Above a gantry robot's carriage a cable chain stands upright for about half a metre, and this part keeps it from swaying when the machine accelerates or brakes. The chain is 110 mm wide and 36 mm deep, with pivots every 60 mm starting 40.7 mm above the underside of its mounting plate, and 27 mm long crossbars midway between them. That plate is 116 mm wide and 12.7 mm thick, with its corners rounded to 6 mm; its edge, 19 mm from the chain's centre plane, has two M5 threads 60 mm apart at half its thickness, and a guard on one flank begins 34 mm back from that edge. The sideways push stays under 10 N in an emergency stop, and 180 are needed a year.

The push is small but the part is tall, so stiffness comes from shape. A channel folded from 3.04 mm DC01 does this with two bends, and two M5 screws hold its foot.

The web stands 1 mm from the chain. The flanges leave 3.5 mm at each side and keep the chain from slipping off sideways. They are 30 mm deep, which stops 4 mm short of the guard. At the foot they also straddle the mounting plate, and there the channel has 0.5 mm of play at each side: it is 117 mm wide inside, because at the plate's own 116 mm a coat of paint or a slightly tight fold would keep it from going on.

The channel is 380 mm high, so it backs about 340 mm of the chain above its first pivot. Five slots of 76 x 30 mm lighten the web. They lie at the pivots, so solid metal remains behind the crossbars, where the chain leans. Cut edges are broken by 0.3 mm.

The part in build123d (millimetres):

```python
"""Chain backing. A channel on the mounting plate's edge, against which the chain's upright run leans. The origin lies on the plate's underside, under the middle of the chain; z points up, and x from the chain to the web."""

from build123d import *

THICK = 12.7
SHEET = 3.04
EDGE_BREAK = 0.3  # on cut edges that a hand or a cable meets
CLEAR = {3: 3.4, 4: 4.5, 5: 5.5, 6: 6.6, 8: 9, 10: 11, 12: 13.5, 16: 17.5}
CHAIN = {"X": (85, 50, 140, 45, 19, 8.5), "Y": (85, 50, 140, 30, 28, 9), "Z": (60, 36, 110, 30, 14, 1)}
POST_HEAD = (-92, CHAIN["Z"][1] / 2 + 1, -58, 58)  # the mounting plate's edges in x and in y, from the middle of the chain
BACKING, BACKING_SCREWS = (380, 30), 60  # height and flanges of the channel behind the Z chain's standing run
BACKING_PLAY = 0.5  # between each flange and the mounting plate, for paint and a tight fold
X = Vector(1, 0, 0)
Z = Vector(0, 0, 1)
DOWN = (Align.CENTER, Align.CENTER, Align.MAX)
CUT = Mode.SUBTRACT


def pair(across, at=(0, 0)):
    return [(at[0] - across / 2, at[1]), (at[0] + across / 2, at[1])]


def stand(at, out, along=None):
    """The place of a piece whose z points along out, and whose x along along."""
    return Plane(origin=at, z_dir=out, x_dir=along).location


def holes(points, out, diameter, depth):
    with Locations(*[stand(p, out) for p in points]):
        Cylinder(diameter / 2, depth, align=DOWN, mode=CUT)


def outline(*corners):
    """A sketch through the corners, anticlockwise; a third number rounds that corner."""
    with BuildSketch() as sketch:
        Polygon(*[c[:2] for c in corners], align=None)
        for u, v, *radius in corners:
            if radius:
                fillet(sketch.vertices().sort_by_distance((u, v, 0))[0], radius[0])
    return sketch.sketch


def bent(points, thickness, radius):
    """The section of a folded sheet that lies to the left of the line through the points."""
    line = [Vector(p) for p in points]
    ways = [(b - a).normalized() for a, b in zip(line, line[1:])]
    lefts = [Z.cross(way) for way in ways]
    near, far = [(line[0].X, line[0].Y)], [tuple(line[0] + lefts[0] * thickness)[:2]]
    for p, a, b in zip(line[1:], lefts, lefts[1:]):
        q, turns_left = p + (a + b) * (thickness / (1 + a.dot(b))), a.cross(b).Z > 0
        near.append((p.X, p.Y, radius + thickness * turns_left))
        far.append((q.X, q.Y, radius + thickness * (not turns_left)))
    return outline(*near, (line[-1].X, line[-1].Y), tuple(line[-1] + lefts[-1] * thickness)[:2], *far[::-1])


def brushed(sheet, thickness, size):
    """Breaks the cut edges on both sides of a large blank, which is brushed while it is flat; the corners across its thickness stay."""
    normals = {}
    for face in sheet.faces():
        for edge in face.edges():
            normals.setdefault(edge, []).append(face.normal_at(edge @ 0.5))
    square = [edge for edge, sides in normals.items() if sides[0].dot(sides[-1]) < 0.5]
    if size:
        chamfer([edge for edge in square if edge.geom_type != GeomType.LINE or abs(edge.length - thickness) > 0.01], size)


BACKING_HOLES = [Vector(POST_HEAD[1], y, THICK / 2) for y, _ in pair(BACKING_SCREWS)]
edge = EDGE_BREAK

(height, flange), (_, back, near, far) = BACKING, POST_HEAD
near, far = near - BACKING_PLAY, far + BACKING_PLAY
with BuildPart() as backing:
    extrude(bent([(back - flange, far), (back, far), (back, near), (back - flange, near)], SHEET, 3.5), amount=height)
    with BuildSketch(Plane.YZ.offset(back)):  # windows between the links' crossbars
        with Locations(*[(0, z) for z in range(100, height - 30, CHAIN["Z"][0])]):
            SlotOverall(76, 30)
    extrude(amount=SHEET, mode=CUT)
    brushed(backing, SHEET, edge)
    holes([p + X * SHEET for p in BACKING_HOLES], X, CLEAR[5], SHEET)

result = backing.part
```
